Air from an incubator's rear duct must be led across a water pan, and the UV-C light over the water kept from the samples above, by a cover that the user tilts up at the front to draw the pan and lifts out for steam at 121 °C. Heights are from the chamber floor and depths from the duct's front face: the duct is 430 mm wide, with its front's lower edge at 55 mm and its sides reaching down to 2 mm; two pins on it, 360 mm apart at 62 mm, have 6 mm necks from 1 to 4 mm depth and 10 mm heads; the pan is 280 mm wide and 35 mm high and reaches to 338 mm; the lowest shelf hangs at 109 mm. Air at 37 °C and 95 % humidity passes beneath, nothing stands on the cover, and 3,000 are made a year.

The cover is a folded hood of 0.8 mm 304, polished, since it lives in wet air and UV and is steamed. It weighs about 1.3 kg (0.21 m² × 0.8 mm), so raising the front takes some 6 N.

At the rear an 11 mm flange has two 6.6 mm notches, open below, that drop over the pins' necks. They serve as the hinge and let the cover lift off. The flange overlaps the duct's front, and the sides run 10 mm past it outside the duct, which leaves only narrow gaps for light.

The top is 434 mm wide and 354 mm long, enough to reach past the pan. It falls 3° to the front, so a spill runs forward to where it can be wiped. The legs stand on the floor at their front corners.

Air leaves under the front flange, 19.5 mm above the floor, and through three slots of 50 × 10 mm in each side. All these openings lie below the pan's 35 mm rim, which shades them from the lit water.

The part in build123d (millimetres):

```python
"""Pan cover, drawn with its top level; -y is forward.

The origin is the middle of the top's rear edge, which in place lies 70 above the chamber floor
and 2.5 in front of the duct. There the cover is tipped 3 degrees, front down.
"""

from math import cos, radians, tan
from build123d import *

T = 1
S = 0.8
CH_H = 700
CH_Z = 495
CH_FLOOR = CH_Z - CH_H / 2
DUCT_W = 430
DUCT_PINS = [(-180, 790), (180, 790)]
COVER_W = DUCT_W + 4
COVER_L = 354
COVER_SLOPE = 3
COVER_H = 70
COVER_DROP = 8
COVER_PINS = [(x, CH_FLOOR + COVER_H - COVER_DROP) for x, _ in DUCT_PINS]
CUT = Mode.SUBTRACT


def front(y):
    return Plane.XZ.offset(-y)


def side(x):
    return Plane.YZ.offset(x)


def prism(plane, points, depth, r=0, mode=Mode.ADD):
    """A polygon with rounded corners, extruded from the plane."""
    with BuildSketch(plane) as sketch:
        Polygon(*points, align=None)
        if r:
            fillet(sketch.vertices(), r)
    extrude(sketch.sketch, depth, dir=plane.z_dir, mode=mode)


def slab(plane, w, h, depth, r=0, at=((0, 0),), taper=0, mode=Mode.ADD):
    """Rectangles, extruded from the plane."""
    with BuildSketch(plane) as sketch, Locations(*at):
        RectangleRounded(w, h, r) if r else Rectangle(w, h)
    extrude(sketch.sketch, depth, taper=taper, mode=mode)


def bent(plane, line, width, t=T, r=None):
    """Sheet folded along its middle line, with an inside radius of one thickness unless r is given."""
    line = [Vector(p) for p in line]
    normals = [Vector(0, 0, 1).cross(b - a).normalized() for a, b in zip(line, line[1:])]
    corners = list(zip(line, normals[:1] + normals, normals + normals[-1:]))
    left, right = ([p + (a + b) * way * t / 2 / (1 + a.dot(b)) for p, a, b in corners] for way in (1, -1))
    with BuildSketch(plane) as section:
        Polygon(*left, *right[::-1], align=None)
        for (_, a, b), *pair in list(zip(corners, left, right))[1:-1]:
            for corner, radius in zip(pair if a.cross(b).Z > 0 else pair[::-1], (r or t, (r or t) + t)):
                fillet(section.vertices().sort_by_distance(corner)[0], radius)
    extrude(section.sketch, width, dir=plane.z_dir)


x, drop = (COVER_W - S) / 2, tan(radians(COVER_SLOPE))
foot = COVER_H / cos(radians(COVER_SLOPE))
with BuildPart() as cover:
    bent(front(-2 * S), [(-x, -foot), (-x, -S / 2), (x, -S / 2), (x, -foot)], COVER_L - 4 * S, S)
    bent(side(2 * S - COVER_W / 2), [(-S / 2, -COVER_DROP - 3), (-S / 2, -S / 2), (S / 2 - COVER_L, -S / 2), (S / 2 - COVER_L, -32)], COVER_W - 4 * S, S)
    for leg in (-COVER_W / 2, COVER_W / 2 - S):
        prism(side(leg), [(-10, -5), (10, -5), (10, 4 - foot), (-10, 1 - foot)], S)
    prism(side(-COVER_W), [(0, -foot), (0, 1.5 - foot), (-COVER_L, COVER_L * drop - foot), (-COVER_L, -foot)], 2 * COVER_W, mode=CUT)
    slab(side(-COVER_W), 50, 10, 2 * COVER_W, 4, [(y, -35) for y in (-310, -250, -190)], mode=CUT)
    slab(front(S), 6.6, 16, 3 * S, 3.2, [(px, -COVER_DROP - 4.95) for px, _ in COVER_PINS], mode=CUT)   # notches drop over the pins' necks

result = cover.part
```
